- Top inlet of one port in the lid of a vacuum manifold; twelve per unit, 12,000 a year.
- Takes cartridges, stopcocks and plugs with male Luer tips, slip or lock (ISO 80369-7, 6 % taper), pushed in with up to 30 N.
- Datum: the lid's top face. The port below it has a 1/4-28 UNF thread 7 mm deep, then a 5.5 mm bore to a flat floor at 8.4 mm, where a 3 mm sample hole goes on.
- The sample must not touch the thread. Passage at least 1.8 mm.
- Next inlet 29.5 mm away.
- Vacuum up to 68 kPa; water, alcohols and solvents for up to ten minutes.
- Replaceable by the user with a small spanner.

At 12,000 a year a mould pays, and medical PP suits sample contact. The part is moulded along its axis, with jaws for thread and lugs so that no seam crosses the sealing spout.

The seal belongs at the port's floor. The shank is 8.7 mm long against a port of 8.4 mm, so the spout lands while the 8 mm hexagon is still 0.3 mm off the lid. The thread stops at 5.9 mm; beyond it the spout narrows to 4.4 mm. A 30 N push on its 8.1 mm² end gives under 4 MPa.

The socket is 4.29 mm at the mouth and 7.6 mm deep at 6 % taper. Two lugs, 7.78 mm across, take locking collars. The hub is 6.2 mm across, which keeps the wall near 1 mm.

The shank's bore runs from 3 mm at the spout, matching the lid's hole, to 2.7 mm under the socket, as draft for the core pin.

CAD program (OpenSCAD, mm):

```openscad
// Female Luer, mouth up. z = 0 is the hexagon's underside, 0.3 mm above the lid's top face.

$fn = 96;
eps = 0.01;

BREAK = 0.5;  // length of the chamfer at the thread's end, and radius of the fillet on the hexagon; half of it under the lugs
PORT_D = 6.35;
PORT_DEPTH = 8.4;
PORT_BORE = 3;  // at the spout's end, the same as the lid's sample hole
HEX_AF = 8;
HEX_GAP = 0.3;  // the hexagon stays off the lid, so that the spout seals on the port's floor
SHANK_L = PORT_DEPTH + HEX_GAP;
SHANK_THREAD = 5.9;
SPOUT_ROOT = 5;
SPOUT_TIP = 4.4;
LUER_TAPER = 0.06;
LUER_MOUTH = 4.29;
LUER_DEPTH = 7.6;
HUB_D = 6.2;
HUB_H = 8.5;
HUB_HEX = 2.5;
LUG_SPAN = 7.78;
LUG_W = 3;
LUG_T = 1.1;

// The round body of an outline of [diameter, z].
module turned(outline) {
    rotate_extrude()
        polygon([for (p = outline) [p[0] / 2, p[1]]]);
}

// Outline points of an arc of radius r, centred at diameter d and height z.
function arc(d, z, r, start, end, steps = 12) =
    [for (i = [0:steps])
        let (a = start + (end - start) * i / steps)
        [d + 2 * r * cos(a), z + r * sin(a)]];

// A fitting's thread and its sealing spout, from the axis up to the hexagon at z = 0.
shank = [
    [0, -SHANK_L],
    [SPOUT_TIP, -SHANK_L],
    [SPOUT_ROOT, -SHANK_THREAD - BREAK],
    [PORT_D, -SHANK_THREAD],
    [PORT_D, 0]
];

module hub() {
    turned(concat(
        shank,
        arc(HUB_D + 2 * BREAK, HUB_HEX + BREAK, BREAK, 270, 180),  // fillet on the hexagon
        [[HUB_D, HUB_H], [0, HUB_H]]
    ));
    cylinder(h = HUB_HEX, d = HEX_AF / cos(30), $fn = 6);
}

// lock lugs
module lugs() {
    under = HUB_H - LUG_T;
    fillet = BREAK / 2;
    intersection() {
        turned(concat(
            [[0, under - fillet]],
            arc(HUB_D + 2 * fillet, under - fillet, fillet, 180, 90),
            [[LUG_SPAN, under], [LUG_SPAN, HUB_H], [0, HUB_H]]
        ));
        translate([-LUG_SPAN / 2 - 0.5, -LUG_W / 2, 0])
            cube([LUG_SPAN + 1, LUG_W, HUB_H + 1]);
    }
}

module bore() {
    floor_z = HUB_H - LUER_DEPTH;
    turned([
        [0, HUB_H + eps],
        [0, -SHANK_L - eps],
        [PORT_BORE, -SHANK_L - eps],
        [PORT_BORE, -SHANK_L],
        [PORT_BORE - 0.3, 0],
        [LUER_MOUTH - LUER_TAPER * LUER_DEPTH, floor_z],
        [LUER_MOUTH, HUB_H],
        [LUER_MOUTH, HUB_H + eps]
    ]);
}

difference() {
    union() {
        hub();
        lugs();
    }
    bore();
}
```
